Design the moving half of the drone's arm hinge. It holds the arm tube (30 mm outside, 27 inside) and folds 90 degrees down. Distances are from the fold axis, outboard positive.

- Fixed fork: ears 24 mm apart, their ends rounded to a radius of 14.8 mm about the fold axis; a flat floor at -19 mm, which stops the spread arm.
- Pivots: an 8 mm pin from each side, ending 6.5 mm from the middle. Bronze bushes 8 x 10 mm, 4.5 mm long plus a 1 mm flange.
- Locking sleeve: 38 mm bore, sliding over this part; M36 x 1.5 inside, up to +50 mm. Three sprung balls at +24 mm, 120 degrees apart, need something to click into.
- A cable plug of 8 x 16 mm must pass through.

Rotor thrust is 89 N at +385 mm, so 34 N m at the axis. Outdoors, wet and gritty; the sleeve is worked by hand every day. 360 a year.

Most surfaces here are round about the arm's axis, so the part is turned, and the tongue is milled afterwards. 7075-T6 carries the thread, and hard anodising resists the daily rubbing of the sleeve.

- **Barrel:** 37.85 mm, which slides in the 38 mm bore. The M36 thread is 12 mm long, behind a 33.8 mm relief. If the relief carried the arm alone: 89 x 350 / 1,375 = 23 MPa.
- **Tongue:** 21.7 mm wide. With two flanges it fills 23.7 of the 24 mm between the ears. A 12.5 mm slot leaves cheeks of 4.6 mm, enough for the bushes, and lets the plug through on edge.
- **Nose:** the upper half is flat at -19 mm and meets the floor. The lower half is rounded to 18.5 mm, so it swings past.
- **Tube seat:** 30.2 mm bore, 32 mm deep, for glue, with two cross holes for set screws that key the tube.
- **Dimples:** twelve at +24 mm, so all three balls click every 30 degrees.

The part in CadQuery (millimetres):

```python
"""Tube socket."""

import math

import cadquery as cq

SIDES = (1, -1)
LEAD_IN = 0.5
GLUE_PLAY = 0.2
PLATE_GAP = 50
TUBE_D = 30
TUBE_START = 18
TUBE_KEY_X = 30
FORK_END = -30
BARREL_D = 38
BARREL_PLAY = 0.15
CHEEK_GAP = 12.5
TONGUE_W = 21.7
TONGUE_END = 15.2
BUSH_D = 10
PLUG_WAY = 20
COLLAR_T = 6
SLEEVE_L = 74
SLEEVE_START = FORK_END + COLLAR_T
SLEEVE_END = SLEEVE_START + SLEEVE_L
LOCK_THREAD = 36
LOCK_THREAD_L = 12
PLUNGER_X = 24
DETENT_D, DETENT_DEPTH, DETENTS = 1.1, 1, range(0, 360, 30)


def turned(profile):
    """A revolve of (diameter, place along the axis) points."""
    points = [(at, d / 2) for d, at in profile]
    return cq.Workplane("XZ").polyline(points).close().revolve(360, (0, 0, 0), (1, 0, 0))


SOCKET_OUTSIDE = [(LOCK_THREAD - 2.4, SLEEVE_END), (LOCK_THREAD, SLEEVE_END - 1.2), (LOCK_THREAD, SLEEVE_END - LOCK_THREAD_L - 3),
                  (BARREL_D - BARREL_PLAY - 1, SLEEVE_END - LOCK_THREAD_L - 3), (BARREL_D - BARREL_PLAY, SLEEVE_END - LOCK_THREAD_L - 3.5), (BARREL_D - BARREL_PLAY, -BARREL_D / 2)]
SOCKET_INSIDE = [(TUBE_D + GLUE_PLAY + 2 * LEAD_IN, SLEEVE_END), (TUBE_D + GLUE_PLAY, SLEEVE_END - LEAD_IN), (TUBE_D + GLUE_PLAY, TUBE_START), (CHEEK_GAP - 1, TUBE_START)]
RELIEF_D = 33.8

nose = -BARREL_D / 2
socket = turned([*SOCKET_OUTSIDE, (CHEEK_GAP - 1, nose), *SOCKET_INSIDE[::-1]])
relief = SLEEVE_END - LOCK_THREAD_L
socket = socket.cut(turned([(RELIEF_D, relief), (BARREL_D, relief), (BARREL_D, relief - 3), (RELIEF_D, relief - 3)]))

for s in SIDES:
    socket = socket.cut(
        cq.Workplane("XY")
        .box(TONGUE_END - nose, BARREL_D - TONGUE_W / 2, PLATE_GAP, centered=(False, True, True))
        .translate((nose, s * (BARREL_D + TONGUE_W / 2) / 2, 0))
    )
socket = socket.cut(
    cq.Workplane("XY")
    .box(TONGUE_END - 3 - nose, CHEEK_GAP, PLATE_GAP, centered=(False, True, True))
    .translate((nose, 0, 0))
)

# The flat upper half of the nose is the stop of the spread arm; the lower half is rounded to swing
swing_r = -nose - 0.5
socket = socket.cut(
    cq.Workplane("XZ")
    .moveTo(nose, 5)
    .lineTo(nose - 2, 5)
    .lineTo(nose - 2, nose - 2)
    .lineTo(0, nose - 2)
    .lineTo(0, -swing_r)
    .threePointArc((-swing_r * math.sqrt(0.5), -swing_r * math.sqrt(0.5)), (-swing_r, 0))
    .close()
    .extrude(BARREL_D, both=True)
)

socket = socket.cut(cq.Workplane("XZ").circle(BUSH_D / 2).extrude(BARREL_D, both=True))
for s in SIDES:
    # A 45 degree chamfer at the mouth of the bore
    socket = socket.cut(
        cq.Workplane(obj=cq.Solid.makeCone(
            BUSH_D / 2 + LEAD_IN, BUSH_D / 2, LEAD_IN,
            pnt=cq.Vector(0, s * TONGUE_W / 2, 0), dir=cq.Vector(0, -s, 0),
        ))
    )

# two set screws key the glued tube and end short of its bore
socket = socket.cut(cq.Workplane("XZ").center(TUBE_KEY_X, 0).circle(4 / 2).extrude(BARREL_D, both=True))

# passes an XT60 plug
socket = socket.cut(
    cq.Workplane("YZ").workplane(offset=TONGUE_END - 3).circle(PLUG_WAY / 2).extrude(TUBE_START - TONGUE_END + 3)
)

detent = (
    cq.Workplane("XY", origin=(PLUNGER_X, 0, BARREL_D / 2 - DETENT_DEPTH))
    .circle(DETENT_D / 2)
    .extrude(BARREL_D / 2 + DETENT_DEPTH)
)
for angle in DETENTS:
    socket = socket.cut(detent.rotate((0, 0, 0), (1, 0, 0), angle))

result = socket
```
